Inside a sewer crawler's sealed body, two roller chains run close above electric leads lying on the floor. A guard must keep them apart.

Datum: midway between two mounting bosses, on their top faces; y runs along the chains.
- Bosses: 12 mm across, threaded M4, at y = ±52, x = 0.
- Chains: each covers x = 3.4 to 12 mm on its side. Their taut undersides are at z = 6.15 mm.
- A frame passes above z = 7 mm, beyond x = ±15 mm.
- Neighbours stand at y = −78 and y = +78 mm.
- The floor is 18 mm below the datum. Leads up to 4 mm thick lie on or near it; one of 5 mm is clipped higher and crosses beneath the guard with its top at z = −1.8 mm.
- The chains move both ways at about 0.05 m/s and may sag onto the guard.
- Dry, oily air. 40 a year.

A sagging chain will rub on this part, so it is acetal, which slides well against steel and doesn't conduct. It is a plain strip milled from sheet; 40 a year justify no tool.

The strip is 5.5 mm thick. That leaves 0.65 mm under a taut chain, so the run is caught almost at once when it sags. At 154 mm long it fills the space between its neighbours with 1 mm free at each end, and no lead can rise there. Its 50 mm width reaches 13 mm past the chains on each side, so a lead can't easily curl up round the edge.

Two countersunk M4 screws hold it. Their heads lie 0.1 mm below the face because they reach under the chains' inner edges. The upper edges of both ends have 2 mm bevels, so that a link arriving from either direction rides up instead of catching.

The model, in build123d:

```python
"""Chain guard."""

import math
from build123d import *

CLEAR = {1.6: 1.8, 2.5: 2.9, 3: 3.4, 4: 4.5, 5: 5.5, 6: 6.6, 8: 9}
SINK = {4: 9.2, 5: 11.4, 6: 13.6}  # countersinks for ISO 10642
SHIELD_Y, SHIELD_L, SHIELD_W, SHIELD_T, SHIELD_SCREW, SHIELD_BEVEL = 221, 154, 50, 5.5, 52, 2  # guard between the lower runs and the leads on the floor


def rounded_face(points):
    """The face within (x, y) corners; a third number is a chamfer, or a radius if it is negative."""
    spots, path = [Vector(p[0], p[1]) for p in points], []
    for k, (point, here) in enumerate(zip(points, spots)):
        size = point[2] if len(point) > 2 else 0
        back, on = (spots[k - 1] - here).normalized(), (spots[(k + 1) % len(spots)] - here).normalized()
        half = math.radians(back.get_angle(on)) / 2
        leg = size if size >= 0 else -size / math.tan(half)
        crest = here + (back + on).normalized() * size * (1 - 1 / math.sin(half)) if size < 0 else None
        path.append((here + back * leg, crest, here + on * leg))
    edges = []
    for (start, crest, end), following in zip(path, path[1:] + path[:1]):
        if crest is not None:
            edges.append(Edge.make_three_point_arc(start, crest, end))
        elif start != end:
            edges.append(Edge.make_line(start, end))
        if (following[0] - end).length > 1e-6:
            edges.append(Edge.make_line(end, following[0]))
    face = Face(Wire(edges))
    return face if face.normal_at().Z > 0 else -face


SHIELD_HOLES = [(0, SHIELD_Y + e * SHIELD_SCREW) for e in (1, -1)]

with BuildPart() as guard:
    side = [(-SHIELD_L / 2, 0), (SHIELD_L / 2, 0), (SHIELD_L / 2, SHIELD_T, SHIELD_BEVEL), (-SHIELD_L / 2, SHIELD_T, SHIELD_BEVEL)]
    extrude(Plane.YZ * rounded_face(side), SHIELD_W / 2, both=True)
    with Locations(*[(x, y - SHIELD_Y, SHIELD_T) for x, y in SHIELD_HOLES]):
        CounterSinkHole(CLEAR[4] / 2, SINK[4] / 2, SHIELD_T, 90)

result = guard.part
```
